To find its zero, the control of a CNC rotary indexer needs a target that passes an inductive switch once in each turn of the table, at up to 28 rpm; the control stores the offset, so the target's angle need not be exact. It is carried on the flat rear face of a bronze worm wheel, which is free between 43 and 59 mm radius, with two M4 threads 16 mm apart on a line 50 mm from the axis. The switch is 8 mm in diameter with a 4 mm range, points at the axis from 59.5 mm radius, and is centred 7 mm behind that face; 20 mm of depth is free, everything runs in oil, the wheel's recess inside 43 mm radius must stay open for its screws, and 400 targets are needed a year.

A small block of C45, milled from flat bar, then tumbled and blackened. An inductive switch senses steel from further off than bronze, so the dog stands out clearly from the wheel.

- **Thickness:** 12 mm. The switch looks at a band from 3 to 11 mm above the wheel, so its whole 8 mm face is covered.
- **Outer edge:** three flats that stay within 0.5 mm of a 58 mm radius. The gap is therefore about 1.4 to 1.9 mm, inside the 4 mm range, and no 58 mm arc has to be cut.
- **Width:** 28 mm takes both screws side by side. It spans 2 × asin(14 / 58) = 28° of turn, which at 28 rpm (168° a second) keeps the switch on for about 0.17 s.
- **Inner edge:** 44.5 mm from the axis, clear of the wheel's recess.
- **Screw holes:** 4.5 mm, with counterbores that sink the 4 mm heads by 0.5 mm.

CAD program (FreeCAD, mm):

```python
"""Home dog."""

import FreeCAD as App
import Part
from FreeCAD import Vector

CLEAR = {3: 3.4, 4: 4.5, 5: 5.5, 6: 6.6, 8: 9}

DOG_R, DOG_INNER, DOG_HALF, DOG_T = 58, 44.5, 14, 12  # the home dog has no slots: the control's offset sets the zero
DOG_HOLES = [(50, -8), (50, 8)]
DOG_SEAT = (8, 4.5)  # counterbore: diameter, depth
DOG = [(DOG_INNER, -DOG_HALF), (DOG_R - 2, -DOG_HALF), (DOG_R, -DOG_HALF / 4), (DOG_R, DOG_HALF / 4), (DOG_R - 2, DOG_HALF), (DOG_INNER, DOG_HALF)]

outline = Part.makePolygon([Vector(x, y, 0) for x, y in DOG + DOG[:1]])
part = Part.Face(outline).extrude(Vector(0, 0, DOG_T))

# the upright edges at both ends of the long sides
corners = [e for e in part.Edges if abs(e.CenterOfMass.z - DOG_T / 2) < 0.01 and abs(e.CenterOfMass.y) > DOG_HALF - 0.01]
part = part.makeFillet(2, corners)

for x, y in DOG_HOLES:
    part = part.cut(Part.makeCylinder(CLEAR[4] / 2, DOG_T, Vector(x, y, 0)))
    part = part.cut(Part.makeCylinder(DOG_SEAT[0] / 2, DOG_SEAT[1], Vector(x, y, DOG_T - DOG_SEAT[1])))

result = part
Part.show(result)
```
